The second wheel of a servo's gear train has to reach down round a fixed bearing tower, 12.4 mm across, to meet its driving pinion. Heights count from the tower's top. The driver has 18 teeth, module 0.4, 20°, shift +0.6, stands 15 mm away and is toothed from −4.75 to −2.6 mm; above −2.45 mm an 11.1 mm pinion turns on that same axis. Below −4.75 mm a 25.5 mm wheel turns with the driver, screw heads lie below −5.1 mm, and another wheel turns above 5.3 mm. The wheel passes 2.0 N·m to a pinion on its own axis with 12 teeth of module 0.5, 25°, shift +0.45. From 0.5 mm up to a shoulder at 5.0 mm, these are turned down to 6.3 mm, and the top 1.3 mm is ground to 6.72 mm. It runs in grease, and 1,200 are wanted yearly.

Teeth below the tower's top and a hub above it make this wheel a bell. Its 13.4 mm bore clears the tower by 0.5 mm all round, and the 16.4 mm outside leaves a 1.5 mm wall and passes the neighbouring pinion by 1.3 mm.

The rim has 57 teeth with shift −0.6, from the centre distance and the driver. It is 1.8 mm wide, which keeps it inside the driver's 2.15 mm and below the pinion above.

The bell is turned from 16MnCr5, broached, hobbed and case-hardened. A 1.5 mm web leads to an 11 mm hub that ends 0.3 mm under the next wheel. Its toothed hole carries 2,000 / 2.95 = 680 N on about 14 mm², or 47 MPa. A ground 6.7 mm counterbore centres it. Fillets of 0.5 mm ease the corners at rim and hub.

CAD program (CadQuery, mm):

```python
"""Second wheel, built upwards from the lower face of its rim: z = 0 is 4.5 mm below the tower's top.

WHEEL_2_Z and PINION_2_Z count from the bottom of the servo's case, where the tower's top is at 50.5.
"""

import math
import cadquery as cq


class Gear:
    def __init__(self, module, teeth, shift, angle=20, addendum=1):
        self.module, self.teeth, self.shift = module, teeth, shift
        self.angle, self.addendum = angle, addendum


BREAK = 0.3
WHEEL_2 = Gear(0.4, 57, -0.6)
PINION_2 = Gear(0.5, 12, 0.45, 25, 0.9)
BACKLASH = 0.02  # taken off every tooth
FACE_2 = 1.8
WHEEL_2_Z = 46
PINION_2_Z = 51
STUB_2_LENGTH = 4.5
BELL_BORE, BELL_D, BELL_WEB, BELL_HUB = 13.4, 16.4, 1.5, 11
STUB_2 = (6.4, 5.5)
PILOT_2 = (6.7, 1.5)
FLANK_PLAY, PILOT_LEAD, GEAR_BREAK, ROOT_R = 0.05, 0.1, 0.15, 0.5


def tip_radius(gear):
    return gear.module * (gear.teeth / 2 + gear.shift + gear.addendum)


def root_radius(gear):
    return gear.module * (gear.teeth / 2 + gear.shift - 1.25)


def gear_outline(gear, thinned=BACKLASH, z=0):
    """Involute teeth with round roots; the first tooth points along +X."""
    module, teeth, shift, alpha = gear.module, gear.teeth, gear.shift, math.radians(gear.angle)
    base, tip, root = module * teeth / 2 * math.cos(alpha), tip_radius(gear), root_radius(gear)
    foot = max(base, root + 0.22 * module)
    thickness = module * (math.pi / 2 + 2 * shift * math.tan(alpha)) - thinned

    def flank(radius):
        roll = math.acos(min(1, base / radius))
        return math.degrees(thickness / (module * teeth) + math.tan(alpha) - alpha - math.tan(roll) + roll)

    def at(radius, turn):
        return radius * math.cos(math.radians(turn)), radius * math.sin(math.radians(turn))

    radii, pitch = [foot + (tip - foot) * k / 4 for k in range(5)], 360 / teeth
    outline = cq.Workplane("XY", origin=(0, 0, z))
    for turn in (k * pitch for k in range(teeth)):
        outline = (
            outline.spline([at(r, turn - flank(r)) for r in radii])
            .threePointArc(at(tip, turn), at(tip, turn + flank(tip)))
            .spline([at(r, turn + flank(r)) for r in reversed(radii)])
            .threePointArc(at(root, turn + pitch / 2), at(foot, turn + pitch - flank(foot)))
        )
    return outline.close()


def toothed_hole(pinion, stub, length):
    """The hole of a wheel, which takes the shortened teeth of its pinion."""
    return (
        gear_outline(pinion, thinned=BACKLASH - FLANK_PLAY)
        .extrude(length)
        .intersect(cq.Workplane("XY").circle(stub[0] / 2).extrude(length))
        .union(cq.Workplane("XY").circle(stub[1] / 2).extrude(length))
    )


def tooth_gaps(gear, bottom, top):
    """What the hob takes away between two heights."""
    ring = cq.Workplane("XY", origin=(0, 0, bottom)).circle(tip_radius(gear) + 1).extrude(top - bottom)
    return ring.cut(gear_outline(gear, z=bottom).extrude(top - bottom))


tip = tip_radius(WHEEL_2)
floor = PINION_2_Z - WHEEL_2_Z
web, top = floor + BELL_WEB, floor + STUB_2_LENGTH

# Outside of the second wheel, a bell that clears the raised bearing seat
outside = [
    (tip - GEAR_BREAK, 0),
    (tip, GEAR_BREAK),
    (tip, FACE_2 - GEAR_BREAK),
    (tip - GEAR_BREAK, FACE_2),
    (BELL_D / 2, FACE_2),
    (BELL_D / 2, web - BREAK),
    (BELL_D / 2 - BREAK, web),
    (BELL_HUB / 2, web),
    (BELL_HUB / 2, top - BREAK),
    (BELL_HUB / 2 - BREAK, top),
]
# Pilot bore from above and bell bore from below, each with a lead-in
inside = [
    (PILOT_2[0] / 2 + PILOT_LEAD, top),
    (PILOT_2[0] / 2, top - PILOT_LEAD),
    (PILOT_2[0] / 2, top - PILOT_2[1]),
    (0, top - PILOT_2[1]),
    (0, floor),
    (BELL_BORE / 2, floor),
    (BELL_BORE / 2, BREAK),
    (BELL_BORE / 2 + BREAK, 0),
]
shoulders = [(BELL_D / 2, FACE_2), (BELL_HUB / 2, web)]


def at_shoulder(edge):
    return any(abs(edge.radius() - r) < 1e-3 and abs(edge.Center().z - z) < 1e-3 for r, z in shoulders)


wheel = (
    cq.Workplane("XZ")
    .polyline(outside + inside)
    .close()
    .revolve(360, (0, 0), (0, 1))
    .edges("%CIRCLE")
    .filter(at_shoulder)
    .fillet(ROOT_R)
    .cut(tooth_gaps(WHEEL_2, -1, FACE_2 + 1))
    .cut(toothed_hole(PINION_2, STUB_2, top))
)

result = wheel
```
